- Covers four AA cells in the underside of a table mirror; opened with a fingernail, without tools.
- Datum: centre of the opening, z = 0 at the plate's underside, z upward.
- Opening: 62.4 mm square, 1.5 mm deep. Behind it the plate's deck runs from z = 1.5 to 2.
- Hinge side: deck edges at x = −31.2, in two gaps 9 mm wide at y = ±21.
- Latch side: a gap 15 mm wide ends at a deck edge at x = 36.4, with a fingernail notch of 3.5 mm radius there. Free height to z = 18.
- Cells: 14.5 mm across, undersides at z = 1.75.
- A pad holds the plate 1.5 mm off the table, so nothing may project below z = 0.
- Load: the cells' weight, about 1 N, and knocks in handling.
- Yearly need: 50,000.

Tabs on one side and a latch on the other let the door swing down without a separate hinge or spring. It is one ABS moulding.

The panel is 62 mm square and 1.5 mm thick, with 0.2 mm of play all round. Two tabs, 8 mm wide, reach 1.8 mm past the deck's edge and lie 0.25 mm above it.

The latch is an upright U, 14 mm wide, 1.6 mm thick and 13 mm high. Folding the spring over gives it two flexing legs within the free height. Its barb overlaps the deck's edge by 1 mm and has a sloping top, so the door snaps shut when pushed. A fingernail pulls the outer leg back. I estimate 10 N for this, which is firm for a fingernail, to be tested. Legs 1.2 mm thick would need about 4 N.

The U is open below and its sides have 1° of draft, so the lower mould half can form its inside.

CAD program (FreeCAD, mm):

```python
"""Door. z = 0 is the table, 1.5 mm below the plate's underside."""

import math

import FreeCAD as App
import Part
from FreeCAD import Vector

WALL, RIB, DRAFT, PLAY = 2, 1.4, 1, 0.2  # mouldings
PAD_T = 1.5
DECK = PAD_T + WALL
CELL_PITCH = 15
DOOR_W, DOOR_T, TAB_W, TABS_Y, CATCH_Z = 62, 1.5, 8, (-21, 21), DECK + 0.25
LATCH_W, LATCH_X, LATCH_Z, LATCH_R, LATCH_T, BARB = 14, 33.5, 12, 2.5, 1.6, 1.4  # opens with about 10 N
BAY_Z = PAD_T + DOOR_T
ROOF = BAY_Z + CELL_PITCH


def extrude_xz(edges, width):
    """A closed XZ profile, extruded to a width centred on y = 0."""
    face = Part.Face(Part.Wire(edges))
    face.translate(Vector(0, -width / 2, 0))
    return face.extrude(Vector(0, width, 0))


def latch_loop(radius, width):
    """The outside or the inside of the door's U-shaped spring."""
    left = Vector(LATCH_X - radius, 0, LATCH_Z)
    right = Vector(LATCH_X + radius, 0, LATCH_Z)
    legs = Part.makePolygon([
        left,
        Vector(LATCH_X - radius - PLAY, 0, PAD_T),
        Vector(LATCH_X + radius + PLAY, 0, PAD_T),
        right,
    ])
    bend = Part.Arc(right, Vector(LATCH_X, 0, LATCH_Z + radius), left).toShape()
    return extrude_xz(legs.Edges + [bend], width)


door = Part.makeBox(DOOR_W, DOOR_W, DOOR_T, Vector(-DOOR_W / 2, -DOOR_W / 2, PAD_T))
door = door.makeFillet(0.5, [e for e in door.Edges if e.BoundBox.ZLength > DOOR_T / 2])

# tabs
points = [(0, BAY_Z - CATCH_Z), (WALL, BAY_Z - CATCH_Z), (RIB, RIB), (-WALL, RIB), (-WALL, 0), (0, 0)]
outline = Part.makePolygon([Vector(x - DOOR_W / 2, 0, z + CATCH_Z) for x, z in points + points[:1]])
tab = extrude_xz(outline.Edges, TAB_W)
for y in TABS_Y:
    door = door.fuse(tab.translated(Vector(0, y, 0)))

# barb with its lead-in
points = [(0, 0), (BARB, 0), (BARB, 0.5), (0, 3)]
outline = Part.makePolygon([Vector(x + LATCH_X + LATCH_R, 0, z + CATCH_Z) for x, z in points + points[:1]])
barb = extrude_xz(outline.Edges, LATCH_W)
latch = latch_loop(LATCH_R, LATCH_W).fuse(barb).cut(latch_loop(LATCH_R - LATCH_T, 2 * LATCH_W))

# draft on the latch's sides
top_w = LATCH_W - 2 * ROOF * math.tan(math.radians(DRAFT))
points = [
    (-LATCH_W / 2, PAD_T), (LATCH_W / 2, PAD_T), (LATCH_W / 2, BAY_Z),
    (top_w / 2, BAY_Z + ROOF), (-top_w / 2, BAY_Z + ROOF), (-LATCH_W / 2, BAY_Z),
]
outline = Part.makePolygon([Vector(0, y, z) for y, z in points + points[:1]])
drafted = Part.Face(outline).extrude(Vector(DOOR_W, 0, 0))

result = door.fuse(latch.common(drafted)).removeSplitter()
Part.show(result)
```
